Lower half of a twin-hulled pool skimmer. Millimetres; x forward, y port, z up from the keels.
- Deck: joint z 94; 1.8 tongue down to z 91.7 beside 3 mm sponge cord. Port line: -89/132 140/132 144.5/136.5 205/136.5 237/152 233/208 30/211 -95/209 -238/206 -242/153.5 -236/148.5 -236/136.5 -148/136.5 -148/47 -221/47. Screws: 235.5/143 85/125.5 -15/125.5 -157.5/124.5 -157.5/56.5 -223.5/42.5 -240/140.5.
- Drives: seal carriers with 26 mm flanges and 21 mm spigots, O-ring 21x1.5, seats y ±138.2; axes x -196.5 z 70 (both), x 170 z 75 (port). Housing screws ±19, 13 behind seat, through feet 2.6 thick centred on the axis.
- Idler pin 5 mm: 170/-133.8/75; screws ±7.5.
- Tray rails: top z 39.5, x -94 to 140; flanges 2.4 thick, y ±139.
- Board: z 64, x -206/-112, y ±28.
- Battery strap: z 42.5, x -76.5/0.5, y -173.5.
- Probe 7 mm: -100/0.
- Reserve floats, foam, 76 long: x -44 and 44 (port), 44 and 126 (starboard).
- Deck hooks, which hold its outer sides: keepers welded inside the hulls' outer walls, on bulkheads at x ±85, z 70.
- Sensor boards: undersides z 102.3, above the bumper screws.
- Bumper pegs: 224/187 203/203.5 -205/202 -228/186 -239.5/161; screw 229.4/169.5.
- Floats 3.85 kg; 1 m immersion; sun, chlorine.
- 20,000 yearly; large moulds without side cores.

This piece has to float 3.85 kg and stay dry round three turning shafts. I mould it in ASA, which stands the sun, with 2.5 mm walls and 2 degrees of draft on the hulls so that it leaves a straight-opening mould.

The hulls are about 70 mm wide at the rim. A bridge at z 46 joins them, and a box between the wheels reaches down to z 10, adding buoyancy to carry the wheel drives.

The drive ports can't be moulded, since the mould may have no side cores. They are drilled afterwards through thick pads: 21.25 mm for the spigot and 23.25 mm for the O-ring, which squeezes its cord by 25 per cent.

The groove for the deck's tongue leaves the sponge cord 2.1 mm, a 30 per cent squeeze sideways. The deck's screw ears stand outside that line, so their holes can't leak into the hull. Bosses for the idler block and bumper screws are blind for the same reason. The probe's hole is drilled where the sprue was.

CAD program (build123d, mm):

```python
"""Lower body."""

import functools
import math
from build123d import *

WALL = 2.5
RIM = 94  # height of the joint between deck and lower body
FLANGE = 4
DRAFT, LEAST_DRAFT = 0.6, 0.52  # degrees, on ribs and bosses
GLAND = 2.1
GROOVE_D = 2.5
TONGUE = 1.8
TONGUE_PLAY = 0.1
LIP, KERB_T, KERB_H = 1.2, 1.15, 2.5  # the groove's outer lip; its inner wall, which stands above the rim
BOSS_D, PILOT, CLEAR = 6.4, 2.3, 3.3  # for 2.9 mm thread-forming screws
DECK_RIM = [(251, 0, RIM, 1200), (236, 211, RIM, 50), (30, 213.5, RIM, 3000), (-95, 211.5, RIM, 3000), (-241, 208.5, RIM, 56), (-250, 72, RIM, 20), (-245, 52, RIM, 20)]
TOP_Z = 144
HULL_Y, HULL_DRAFT = 138.4, 2  # the channel's wall at the rim
HULL_PLAN = [(201, HULL_Y, 11), (220, 151, 11), (220, 205.5, 44), (30, 208.5, 3000), (-95, 206, 3000), (-234, 201.5, 53), (-234, HULL_Y, 9)]
FOREFOOT_X, FOREFOOT_R, BILGE_R = 163, 62, 6
BLISTER = [(-196, 110, 0), (-191, 41.5, 14), (146, 41, 34), (169, 110, 0)]  # raised field on each side, as x and z
BLISTER_H, BLISTER_BLEND = 1, 9
DIMPLES = [((-191, 171), 4, 0.5), ((131, 171), 8, 0.2)]  # in each keel: place, diameter, depth
BRIDGE_FRONT, BRIDGE_REAR, BRIDGE_Z = -91, -146, 46
SCOOP, SCOOP_Z, SCOOP_SLOPE = [(-109, 46, 14), (-109, 134, 14), (-200, 134, 0), (-200, 46, 0)], 60, 40  # leads the water up to each wheel
BOX_REAR, BOX_FRONT, BOX_Y, BOX_Z, BOX_R = -219, -112, 45.5, 10, 14  # its depth carries the weight of the wheel drives
BOX_FLANGE = [(-150, 48.5, 0), (-228, 48.5, 5)]
SEAL_INSET, SEAL_OUT, SEAL_Y = 2.8, 1.9, 132.1  # the tongue's line: inside the deck's rim, outside the lower body's walls, along the tray
SEAL_BOW = [(BRIDGE_FRONT + SEAL_OUT, SEAL_Y, 6), (140, SEAL_Y, 6), (144.5, HULL_Y - SEAL_OUT, 6), (205, HULL_Y - SEAL_OUT, 15), (237.4, 152, 6)]
SEAL_STERN = [(-241.8, 153.5, 5.5), (-235.8, 148.5, 4), (-235.8, HULL_Y - SEAL_OUT, 8), (BRIDGE_REAR - SEAL_OUT, HULL_Y - SEAL_OUT, 8),
              (BRIDGE_REAR - SEAL_OUT, BOX_Y + SEAL_OUT, 8), (BOX_REAR - SEAL_OUT, BOX_Y + SEAL_OUT, BOX_R + SEAL_OUT)]
EARS = [(235.5, 143), (85, 125.5), (-15, 125.5), (-157.5, 124.5), (-157.5, 56.5), (-223.5, 42.5), (-239.8, 140.5)]
EAR_R, EAR_ROOTS = 5, [(232.5, 149.7), (85, SEAL_Y), (-15, SEAL_Y), (-150.2, 134.2), (-150.2, 49.7), (-218.7, 39.6), (-235, 141.5)]
GUARD_X, GUARD_Y, GUARD_Z = 198, 134.6, 56  # rib ahead of each end of the intake paddle
BULKHEADS, BULKHEAD_Z = (-85, 85), 70
PROBE_X = -100
PROBE_D = 7
RAIL_REAR, RAIL_FRONT, RAIL_Y, RAIL_Z = -94, 140, 134.6, 39.5
RAIL_GAP, RAIL_BACK, RAIL_STOP_Y = 2.9, 139.6, 128  # the groove's height and back, and the rear stop
GUIDE_FLARE = 22
GUIDE_RISE = 6
BAFFLE_T, BAFFLE_GAP = 1.6, 0.2  # shuts the way between the tray's rear edge and the bridge, so that the water leaves by the mesh
BUMPER_SCREW = (229.4, 169.5)
BUMPER_BOSS_H, BUMPER_PILOT_H = 6, 4  # over the rim: that screw's blind boss stays clear of the sensor board's clipped leads above it
BOW_PEGS, STERN_PEGS = [(224, 187), (203, 203.5)], [(-205, 202), (-228, 186), (-239.5, 161)]
PEG_D, PEG_L = 2.4, 5
WHEEL_X = -196.5
WHEEL_Z = 70
PADDLE_X = 170
PADDLE_Z = 75
PIN_D = 5
BLOCK_Y = 133.8
BLOCK_SCREW = 7.5
SEAT_Y, SEAT_T, SEAT_W, SEAT_H = 138.2, 3.9, 40, 29  # a pad on each face of the wall
CARRIER_D = 26
PORT_D, GLAND_D, RING_DEPTH, PORT_LEAD, DRILL_POINT = 21.25, 23.25, 2, 0.5, 118  # the stepped bore in the wall
FOOT_X = 19
FOOT_Z = 13
FOOT_T = 2.6
MAIN_X = -159
MAIN_Z = 64
MAIN_HOLES = [(x, y) for x in (-47, 47) for y in (-28, 28)]
PACK_X = -38
PACK_Y = -173.5
PACK_W = 37
PAD_FITTED = 1.5
PAD_L = 60
STRAP_HOLES = [(-38.5, 0), (38.5, 0)]
rise = lambda degrees: math.tan(math.radians(degrees))
IDLER = Pos(PADDLE_X, -BLOCK_Y, PADDLE_Z)
GROOVE_OUT, GROOVE_IN = TONGUE / 2 + TONGUE_PLAY, TONGUE / 2 + GLAND  # from the tongue's line
PACK = Pos(PACK_X, PACK_Y)
PACK_Z = WALL + PAD_FITTED
STRAP_Z = PACK_Z + PACK_W + PAD_FITTED
UP = (Align.CENTER, Align.CENTER, Align.MIN)


def both(half):
    """The port half of an outline, or of a list of places, and its mirror image."""
    return [*half, *((c[0], -c[1], *c[2:]) for c in reversed(half) if c[1])]


def around(corners):
    """Each corner with the one before and the one after it."""
    return zip([corners[-1], *corners], corners, [*corners[1:], corners[0]])


def level(corners, z):
    return [(c[0], c[1], z, c[-1]) for c in corners]


def inset(corners, by, drop=0):
    """An outline moved inward in plan, its radii following, and lowered by drop."""
    hand = math.copysign(1, sum(b[0] * c[1] - c[0] * b[1] for _, b, c in around(corners)))
    moved = []
    for a, b, c in around(corners):
        u, v = Vector(b[0] - a[0], b[1] - a[1]).normalized(), Vector(c[0] - b[0], c[1] - b[1]).normalized()
        shift = Vector(0, 0, hand).cross(u + v) * by / (1 + u.dot(v))
        radius = b[-1] and max(b[-1] - by * math.copysign(1, hand * u.cross(v).Z), 0.3)
        moved.append((b[0] + shift.X, b[1] + shift.Y, *(z - drop for z in b[2:-1]), radius))
    return moved


def ring(corners):
    """A closed wire of lines and tangent arcs."""
    turns = []
    for a, b, c in around(corners):
        here = Vector(*b[:-1])
        back, on = (Vector(*a[:-1]) - here).normalized(), (Vector(*c[:-1]) - here).normalized()
        run = b[-1] / math.tan(math.acos(max(back.dot(on), -1)) / 2)
        turns.append((here + back * run, -back, here + on * run))
    edges = []
    for _, (start, way, end), (following, _, _) in around(turns):
        if start != end:
            edges.append(Edge.make_tangent_arc(start, way, end))
        edges.append(Edge.make_line(end, following))
    return Wire(edges)


def face(corners, plane=Plane.XY):
    return plane * Face(ring(corners))


def lofted(*outlines):
    return Solid.make_loft([ring(o) for o in outlines], ruled=True)


def drafted(plan, z0, z1, degrees=DRAFT, grown=0):
    """The plan at z0, grown all round, and narrowing toward z1 by the draft; a negative draft widens it."""
    prism = Solid.extrude(Face(ring(level(inset(plan, -grown), z0))), (0, 0, z1 - z0))
    return prism.draft(prism.faces().filter_by(Axis.Z, reverse=True), Plane((0, 0, z0), z_dir=(0, 0, z1 - z0)), degrees) if degrees else prism


def oblong(x0, x1, y0, y1, radius=0):
    return [(x0, y0, radius), (x1, y0, radius), (x1, y1, radius), (x0, y1, radius)]


def post(at, d, z0, z1, degrees=-DRAFT):
    """A round boss or hole, d across at z0 and widening toward z1."""
    return Solid.make_cone(d / 2, d / 2 - abs(z1 - z0) * rise(degrees), abs(z1 - z0), Plane((at[0], at[1], z0), z_dir=(0, 0, z1 - z0)))


def pilot(at, z0, z1, d=PILOT):
    """A cored hole for a thread-forming screw, with its lead-in at z0."""
    way = Plane((at[0], at[1], z0), z_dir=(0, 0, z1 - z0))
    return post(at, d + 0.1, z0, z1, DRAFT) + Solid.make_cone(d / 2 + 0.45, d / 2, 0.45, way)


def across(profile, y0, y1):
    """A side view (x, z, radius) drawn out from y0 to y1."""
    return Solid.extrude(Face(ring([(x, y0, z, r) for x, z, r in profile])), (0, y1 - y0, 0))


def pair(shape):
    return [shape, shape.mirror(Plane.XZ)]


SEAL_LINE = both([*SEAL_BOW, *((x, y, r) for x, y, _, r in inset(both(DECK_RIM), SEAL_INSET)[1:5]), *SEAL_STERN])


def seal_band(outside, inside, z0, z1, degrees=0):
    """A wall or groove from so far outside the tongue's line to so far inside it, widening toward z1."""
    return drafted(SEAL_LINE, z0, z1, -degrees, outside) - drafted(SEAL_LINE, z0, z1, degrees, -inside)


def hull_sides(under):
    return drafted(HULL_PLAN, RIM, -1, HULL_DRAFT, -under)


def hull(under):
    """The port hull as a solid, so far under its skin."""
    bow = FOREFOOT_X + FOREFOOT_R - under
    with BuildPart() as part:
        add(hull_sides(under))
        add(across([(-260, under, 0), (bow, under, FOREFOOT_R - under), (bow, TOP_Z, 0), (-260, TOP_Z, 0)], 0, 250), mode=Mode.INTERSECT)
        keel, forefoot = faces().filter_by(lambda f: f.normal_at().Z < -0.3)
        fillet(set(keel.edges()) ^ set(forefoot.edges()), BILGE_R - under)
    return part.part


def blister():
    """The raised field on the port hull's side, blended into it."""
    field = hull_sides(-BLISTER_H) & across(BLISTER, HULL_Y + 40, 230)
    on_skin = lambda e: HULL_Y + 55 < e.center().Y and e.center().Z < RIM - 0.1
    sides = across(BLISTER, HULL_Y + 40, 230).shell()
    return field.fillet(BLISTER_BLEND, [e for e in field.edges() if on_skin(e) and sides.distance_to(e @ 0.5) < 0.01])


def guide_body(under):
    """The step in the channel's wall whose underside keeps the tray down."""
    z, flare = RAIL_Z + RAIL_GAP + under, RAIL_FRONT - GUIDE_FLARE
    underside = [(RAIL_REAR - 20, z, 0), (flare, z, 0), (flare + 2 * GUIDE_FLARE, z + 2 * GUIDE_RISE, 0)]
    top = [(flare + 2 * GUIDE_FLARE, RIM, 0), (RAIL_REAR - 20, RIM, 0)]
    return drafted(oblong(RAIL_REAR - 6, RAIL_FRONT, RAIL_Y, HULL_Y + 12), RAIL_Z, RIM, -DRAFT, -under) & across(underside + top, 120, 160)


@functools.cache
def tub(under=0):
    """Hulls, bridge and stern box as one solid, so far under their skin."""
    with BuildPart() as part:
        add(across(inset([(BRIDGE_FRONT, RIM + under, 0), (BRIDGE_FRONT - 1.5, BRIDGE_Z, 4), (BRIDGE_REAR + 4, BRIDGE_Z, 0), (BRIDGE_REAR, RIM + under, 0)], under), -HULL_Y - 8, HULL_Y + 8))
        add(pair(drafted(SCOOP, BRIDGE_Z - 1 + under, SCOOP_Z + under, SCOOP_SLOPE, 1 + under * rise(45 - SCOOP_SLOPE / 2))), mode=Mode.SUBTRACT)
        box = drafted(oblong(BOX_REAR, BOX_FRONT, -BOX_Y, BOX_Y, BOX_R), RIM, BOX_Z + under, 3, -under)
        add(box.fillet(5 - under, box.edges().group_by(Axis.Z)[0]))
        add(pair(hull(under)))
        add(pair(guide_body(under)))
    return part.part


def drive_places():
    """Shaft centres on the channel's walls (x, side, z): the two wheels and the intake drive."""
    return [(WHEEL_X, 1, WHEEL_Z), (WHEEL_X, -1, WHEEL_Z), (PADDLE_X, 1, PADDLE_Z)]


def drive_frames():
    return [Plane((x, side * SEAT_Y, z), x_dir=(-side, 0, 0), z_dir=(0, side, 0)).location for x, side, z in drive_places()]


def drive_port():
    """The O-ring's gland with its lead-in, and the spigot's bore. Box and hulls stand in a side core's way out, so it is drilled with a right-angle head."""
    gland, bore = GLAND_D / 2, PORT_D / 2
    step = RING_DEPTH + (gland - bore) / rise(DRILL_POINT / 2)
    with BuildPart() as part:
        with BuildSketch(Plane.XZ):
            Polygon((0, 0), (gland + PORT_LEAD, 0), (gland, PORT_LEAD), (gland, RING_DEPTH), (bore, step), (bore, SEAT_T + 1), (0, SEAT_T + 1), align=None)
        revolve(axis=Axis.Z)
    return part.part


def pin_trough(d, length):
    return Solid.make_cylinder(d / 2, length, Plane((0, -length / 2, 0), z_dir=(0, 1, 0)))


def idler_seat():
    """The upper half of the idler pin's bearing, with two blind bosses for the block; origin on the pin."""
    r, top = BOSS_D / 2 - 0.2, RIM - FLANGE + 1 - PADDLE_Z
    with BuildPart() as part:
        add([drafted([(x - r, BLOCK_Y - HULL_Y - 1.5, 0), (x + r, BLOCK_Y - HULL_Y - 1.5, 0), (x + r, r, 2.5), (x - r, r, 2.5)], 0, top, -DRAFT) for x in (-BLOCK_SCREW, BLOCK_SCREW)])
        add(drafted(oblong(-BLOCK_SCREW, BLOCK_SCREW, 0.3, r - 0.1), 0, top, -DRAFT))
        add([pin_trough(PIN_D + 0.8, 4 * r), pilot((-BLOCK_SCREW, 0), 0, 12.5), pilot((BLOCK_SCREW, 0), 0, 12.5)], mode=Mode.SUBTRACT)
    return part.part


@functools.cache
def lower_body_moulding():
    low = RIM - FLANGE
    with BuildPart() as part:
        add(tub())
        add(pair(blister()))
        # flange with its ears
        with BuildSketch(Plane.XY.offset(low)):
            add(face(inset(SEAL_LINE, -GROOVE_OUT - LIP)))
            add(face(both(BOX_FLANGE)))
            for ear, root in zip(both(EARS), both(EAR_ROOTS)):
                SlotCenterPoint((Vector(ear) + Vector(root)) / 2, ear, 2 * EAR_R)
            with Locations(*both(EARS)):
                Circle(CLEAR / 2, mode=Mode.SUBTRACT)
        extrude(amount=FLANGE)
        add(tub(WALL), mode=Mode.SUBTRACT)
        add(seal_band(0.5 - GROOVE_IN, GROOVE_IN + KERB_T, RIM, RIM + KERB_H))
        # pads for the drives on both faces of the wall, and two posts for each motor
        for x, side, z in drive_places():
            outer = SEAT_Y - (low + 1 - z - CARRIER_D / 2) * rise(DRAFT)  # the top of the carrier's flange stops on it
            add(drafted(oblong(x - SEAT_W / 2, x + SEAT_W / 2, side * outer, side * (HULL_Y + 2)), low + 1, z - SEAT_H / 2))
            add(drafted(oblong(x - SEAT_H / 2, x + SEAT_H / 2, side * (HULL_Y + 2), side * (SEAT_Y + SEAT_T)), z + SEAT_H / 2, z - SEAT_H, -DRAFT))
            for dx in (-FOOT_X, FOOT_X):
                at, top = (x + dx, side * (SEAT_Y + FOOT_Z)), z - FOOT_T / 2
                tie = drafted(oblong(at[0] - 0.5, at[0] + 0.5, side * HULL_Y, at[1]), top - 1, 0, -LEAST_DRAFT)
                add((post(at, BOSS_D - 0.6, top, 0, -LEAST_DRAFT) + tie) & tub(WALL / 2))
                add(pilot(at, top, top - 26), mode=Mode.SUBTRACT)
        add(idler_seat().moved(IDLER))
        guard = lofted(level(oblong(GUARD_X - 0.8, GUARD_X + 0.8, HULL_Y - 1, HULL_Y + 1.5), GUARD_Z), level(oblong(GUARD_X - 1.2, GUARD_X + 1.2, GUARD_Y, HULL_Y + 1), low + 1))
        add(pair(guard))
        # the back of the tray's groove, whose lower edge locates the rail; rear stop; baffle
        back = [(RAIL_REAR - 3, RAIL_STOP_Y, 0), (RAIL_REAR, RAIL_STOP_Y, 0), (RAIL_REAR, RAIL_BACK, 0), (RAIL_FRONT - GUIDE_FLARE, RAIL_BACK, 0), (RAIL_FRONT - 1, HULL_Y + 2.2, 0), (RAIL_REAR - 3, HULL_Y + 2.2, 0)]
        add(pair(drafted(back, RAIL_Z, RAIL_Z + RAIL_GAP + GUIDE_RISE + 0.5, -LEAST_DRAFT) - tub(WALL - 0.5)))
        add(drafted(oblong(RAIL_REAR - BAFFLE_GAP - BAFFLE_T, RAIL_REAR - BAFFLE_GAP, -RAIL_Y - 1, RAIL_Y + 1), BRIDGE_Z + 1.5, RAIL_Z))
        # bulkheads either side of the floats
        for x in BULKHEADS:
            add(pair(drafted(oblong(x - 0.55, x + 0.55, 130, 220), BULKHEAD_Z, 0, -LEAST_DRAFT) & (hull(WALL / 2) + guide_body(WALL / 2))))
        # bosses for the main board and the battery's strap, ribs round the battery, a collar for the probe
        posts = [((MAIN_X + x, y), MAIN_Z, BRIDGE_Z if x > 0 else BOX_Z) for x, y in MAIN_HOLES] + [(at, STRAP_Z, 0) for at in placed(PACK, STRAP_HOLES)]
        for at, top, skin in posts:
            add(post(at, BOSS_D - 0.6, top, skin + 1, -LEAST_DRAFT) & tub(WALL / 2))
            add(pilot(at, top, max(skin + WALL, top - 26)), mode=Mode.SUBTRACT)
        add(post((PROBE_X, 0), PROBE_D + 3.4, BRIDGE_Z + 8, BRIDGE_Z + 2) - post((PROBE_X, 0), PROBE_D - 2, BRIDGE_Z + WALL, BRIDGE_Z + 9))
        add([rib.moved(PACK) for rib in pair(drafted(oblong(-PAD_L / 2, PAD_L / 2, PACK_W / 2 + 0.4, PACK_W / 2 + 1.9), 16, 1, -DRAFT))])
        # the bumpers' pegs and screw bosses
        add([post(at, PEG_D, low - PEG_L, low + 0.5) for at in both(BOW_PEGS + STERN_PEGS)])
        add([post(at, BOSS_D, RIM + BUMPER_BOSS_H, RIM - 1) for at in both([BUMPER_SCREW])])
        add([pilot(at, low, RIM + BUMPER_PILOT_H) for at in both([BUMPER_SCREW])], mode=Mode.SUBTRACT)
        add([post(at, d, depth, -0.5, -45) for place, d, depth in DIMPLES for at in both([place])], mode=Mode.SUBTRACT)
        add(seal_band(GROOVE_OUT, GROOVE_IN, RIM - GROOVE_D, RIM + 10), mode=Mode.SUBTRACT)
    return part.part


def placed(location, places):
    return [tuple((location * Pos(*at)).position)[:2] for at in places]


with BuildPart() as part:
    add(lower_body_moulding())
    add([drive_port().moved(frame) for frame in drive_frames()], mode=Mode.SUBTRACT)
    with Locations((PROBE_X, 0, BRIDGE_Z - 1)):  # drilled where the sprue was
        Cylinder(PROBE_D / 2, 13, align=UP, mode=Mode.SUBTRACT)

result = part.part
```
